The front wall of a robot's electronics body also holds the carrying handle. Datum: middle of the outer face's lower edge; x right, h up, d inward, in mm.

The wall stands between a floor (h 0) and a lid frame (h 45), and spans x ±97. Side walls, 12 thick, butt against its back at both ends. M3 screws come up through the floor at x ±80, d 7.5, and down through the frame at x 0/±36/±72, d 10. Electronics start at d 20.

The handle has two 8 mm legs at x ±53, h 18, with M4 threads in their ends, screwed from inside. Its bar stands 35 ahead of the wall and takes 150 N upward.

Leads pass in grommets for 7 mm holes, in at most 2.5 of metal, at (−77, 20), (1, 16), (−13, 29) and (5, 28), with a spare hole at (77, 20). Indoor use, 10 a year.

The handle wants depth and the grommets want a thin wall, so I mill a channel from 15 mm 6061 flat bar.

Each handle leg enters a socket 8.6 mm wide. Its floor lies 10 mm behind the outer face, which leaves 5 mm of metal for the screw. The load pries there: 150 × 45 / 2 legs over a 4 mm rod radius is about 850 N, which an M4 screw holds. A post 16 mm wide stays solid round each socket.

Between and beside the posts, three pockets from inside leave a 2.5 mm web. A shallow recess of 0.6 mm in the outer face takes it down to 1.9 mm, within the grommets' reach. Flanges 7 mm high remain along top and bottom and give the M3 screws 7 mm of thread. The pockets' corners have a 4.5 mm radius, so an ordinary end mill clears them.

The model, in FreeCAD:

```python
"""Front wall. The solid's x is the brief's; h 0 lies at y = 110, and z points outward from the outer face, so d = -z."""

import FreeCAD as App
import Part
from FreeCAD import Vector

RIGHT, BACK, UP = Vector(1, 0, 0), Vector(0, 1, 0), Vector(0, 0, 1)
CLEARANCE = {5: 5.5}
BODY_X = 97
BODY_FRONT = -141
WALL_Z = 110
FRAME_Z = 155
END_WALL_T = 15
WALL_WEB = 2.5
WALL_FLANGE = 7
WALL_BAND, WALL_RECESS = 6, 0.6
LID_Y = 13
LID_SCREW_Y = 144
HANDLE_D = 8
HANDLE_X = 53
HANDLE_Z = 128
HANDLE_SUNK = 10
GROMMET = (5.4, 7, 3.5, 10)
FRONT_LEADS, SPARE_LEAD = [(-77, 130), (1, 126), (-13, 139), (5, 138)], (77, 130)


def plain(d, points, depth, along=-UP):
    return [Part.makeCylinder(d / 2, depth, Vector(*p), along) for p in points]


def tapped(size, points, thread, along=-UP):
    """A thread stands at its major diameter; it runs out into the pocket."""
    return plain(size, points, thread, along)


def panel(x0, x1, y0, y1, z0, z1, radius=1):
    """A block between two heights with round upright edges."""
    block = Part.makeBox(x1 - x0, y1 - y0, z1 - z0, Vector(x0, y0, z0))
    upright = [e for e in block.Edges if abs(e.CenterOfMass.z - (z0 + z1) / 2) < 1e-6]
    return block.makeFillet(radius, upright)


WALL_FEET = [(x, WALL_Z, -END_WALL_T / 2) for x in (-80, 80)]
LID_SCREW_Z = BODY_FRONT - (LID_Y - LID_SCREW_Y)
LID_POINTS = [(72 * k, FRAME_Z, LID_SCREW_Z) for k in (-1, 0, 1)]
FRAME_POINTS = [(0.5 * x, y, z) for x, y, z in LID_POINTS[::2]]
HANDLE_HOLES = plain(5, [(x, HANDLE_Z, -END_WALL_T) for x in (-HANDLE_X, HANDLE_X)], END_WALL_T - HANDLE_SUNK, UP)
HANDLE_SOCKETS = plain(HANDLE_D + 0.6, [(x, HANDLE_Z, 0) for x in (-HANDLE_X, HANDLE_X)], HANDLE_SUNK)

wall_holes = [*tapped(3, WALL_FEET, WALL_FLANGE + 1, BACK), *tapped(3, LID_POINTS + FRAME_POINTS, WALL_FLANGE + 2, -BACK)]
ways = plain(GROMMET[1], [(x, y, 0) for x, y in [*FRONT_LEADS, SPARE_LEAD]], WALL_WEB)

pockets = [(-BODY_X + 4, -HANDLE_X - 8), (-HANDLE_X + 8, HANDLE_X - 8), (HANDLE_X + 8, BODY_X - 4)]
wall_pockets = [panel(u0, u1, WALL_Z + WALL_FLANGE, FRAME_Z - WALL_FLANGE, -END_WALL_T, -WALL_WEB, 4.5) for u0, u1 in pockets]
wall_recess = panel(-BODY_X + 2.5, BODY_X - 2.5, WALL_Z + WALL_BAND, FRAME_Z - WALL_BAND, -WALL_RECESS, 0, 4.5)

wall = Part.makeBox(2 * BODY_X, FRAME_Z - WALL_Z, END_WALL_T, Vector(-BODY_X, WALL_Z, -END_WALL_T))
for tool in [*wall_pockets, wall_recess, *wall_holes, *HANDLE_SOCKETS, *HANDLE_HOLES, *ways]:
    wall = wall.cut(tool)

result = wall
Part.show(result)
```
